- Function: turns the hypoid pinion that drives a robot's tool flange.
- Shaft: hardened steel, 8.014 mm across from its 11 mm shoulder at z = 0 to z = 9.
- Key in the shaft: 2 mm wide and 8 mm long, from z = 0.4 to 8.4. Its top is 4.8 mm from the axis.
- Next on the shaft: a bearing 13 mm across, from z = 9. Its outer ring stands still and must not be rubbed.
- Mating gear: 49 teeth, module 1, 20°, face z = −1 to 5, centres 37.5 mm apart.
- Case: leaves 31 mm of diameter, from z = −2 to 9.
- Load: 1.3 N m at peak, reversing, at 3,500 rpm in grease.
- The gear is not removed in service.
- Make 4,000 a year.

The centre distance gives 2 × 37.5 − 49 = 26 teeth and a 28 mm tip circle, which fits the case. The gear is turned from 42CrMo4 and hobbed. Its teeth are induction-hardened for the reversing load, which is 1.3 / 0.013 = 100 N at the pitch circle.

The bore is ground to 8.00 mm. Pressed on the 8.014 mm shaft against its shoulder, the gear sits true and has no play when the drive reverses. The keyway is 2 mm wide and broached right through, to 5 mm from the axis, which leaves 0.2 mm over the key.

The teeth are 6 mm wide, 5 of them in mesh. A 13 mm hub adds 2.5 mm of bore, so the gear covers the whole key, and leaves 1.5 mm of metal outside the keyway. It ends at z = 8.5, half a millimetre short of the bearing.

The part in build123d (millimetres):

```python
"""Pinion drive gear. The shaft's shoulder, the brief's z = 0, lies at z = 39 here."""

import math
from collections import namedtuple
from build123d import *

Turned = namedtuple("Turned", "start outside inside edge", defaults=((), 0.4))  # steps of (diameter, up to z), with chamfered edges


def polar(r, angle):
    return r * math.cos(math.radians(angle)), r * math.sin(math.radians(angle))


DRIVE_TEETH = 26
BACKLASH = 0.04
DRIVE_GEAR_Y = (39, 45)
DRIVE_GEAR = Turned(DRIVE_GEAR_Y[0], [(DRIVE_TEETH + 2, DRIVE_GEAR_Y[1]), (13, 47.5)], [(8, 47.5)], 0.3)
KEY = (2, 2, 8)
KEY_Z = 43.4
KEYWAY_TO = 5


def outline(points, inset=0):
    """A face from corners (u, v) or (u, v, radius), drawn in by `inset` all round."""
    spots = [Vector(p[0], p[1]) for p in points]
    sense = math.copysign(1, sum(a.cross(b).Z for a, b in zip(spots, spots[1:] + spots[:1])))
    turns = []
    for before, here, after, p in zip(spots[-1:] + spots[:-1], spots, spots[1:] + spots[:1], points):
        a, b = (before - here).normalized(), (after - here).normalized()
        half, middle, convex = math.acos(a.dot(b)) / 2, (a + b).normalized(), math.copysign(1, b.cross(a).Z) * sense
        here += middle * (convex * inset / math.sin(half))
        r = max(p[2] - convex * inset, 1) if len(p) > 2 else 0
        turns.append((here + a * (r / math.tan(half)), here + middle * (r / math.sin(half) - r), here + b * (r / math.tan(half))))
    edges = []
    for turn, following in zip(turns, turns[1:] + turns[:1]):
        if turn[0] != turn[2]:
            edges.append(Edge.make_three_point_arc(*turn))
        edges.append(Edge.make_line(turn[2], following[0]))
    return Face(Wire(edges))


def lump(centre, size, r):
    """A block with all its edges rounded."""
    block = Solid.make_box(*size, Plane(Vector(centre) - Vector(size) / 2))
    return block.fillet(r, block.edges()) if r else block


def profile(piece):
    """The outer and the inner line of a turned piece as (radius, z), from its start to its end, with their chamfers."""
    lines = []
    for steps, outward in ((piece.outside, 1), (piece.inside, -1)):
        line, z = [], piece.start
        for k, (d, to) in enumerate(steps):
            rises = [outward * (d - steps[j][0]) / 2 if 0 <= j < len(steps) else 9 for j in (k - 1, k + 1)]
            if k == len(steps) - 1 and to < piece.outside[-1][1]:
                rises[1] = 0  # the floor of a blind bore
            a, b = (max(min(piece.edge, 0.8 * rise), 0) for rise in rises)
            line += [(d / 2 - outward * a, z)] * (a > 0) + [(d / 2, z + a), (d / 2, to - b)] + [(d / 2 - outward * b, to)] * (b > 0)
            z = to
        lines.append(line)
    return lines


def half_section(piece):
    """The sketch that a turned piece is revolved from."""
    outer, inner = profile(piece)
    end = outer[-1][1]
    axis = [] if inner and inner[-1][1] == end else [(0, end), (0, inner[-1][1] if inner else piece.start)]
    return Plane.XZ * outline(outer + axis + inner[::-1])


def tooth_gaps(teeth, start, end):
    """What the hob takes out of a blank: involute teeth of module 1 and 20 degrees, one of them on +x."""
    r, pressure = teeth / 2, math.radians(20)
    base, involute = r * math.cos(pressure), lambda a: math.tan(a) - a
    half = lambda at: math.degrees((math.pi / 2 - BACKLASH) / teeth + involute(pressure) - involute(math.acos(min(base / at, 1))))
    edges, radii = [], (r - 1.25, r, r + 1.1)
    for k in range(teeth):
        rising, falling = ([polar(at, 360 * k / teeth + side * half(at)) for at in radii[::-side]] for side in (-1, 1))
        edges += [Edge.make_three_point_arc(*rising), Edge.make_line(rising[-1], falling[0]), Edge.make_three_point_arc(*falling),
                  Edge.make_line(falling[-1], polar(radii[0], 360 * (k + 1) / teeth - half(radii[0])))]
    ring = Pos(0, 0, start) * Face(Wire.make_circle(r + 3), [Wire(edges)])
    return Solid.extrude(ring, (0, 0, end - start))


with BuildPart() as gear:
    revolve(half_section(DRIVE_GEAR), Axis.Z)
    add(tooth_gaps(DRIVE_TEETH, *DRIVE_GEAR_Y), mode=Mode.SUBTRACT)
    add(lump((KEYWAY_TO / 2, 0, KEY_Z), (KEYWAY_TO, KEY[1], 20), 0), mode=Mode.SUBTRACT)

result = gear.part
```
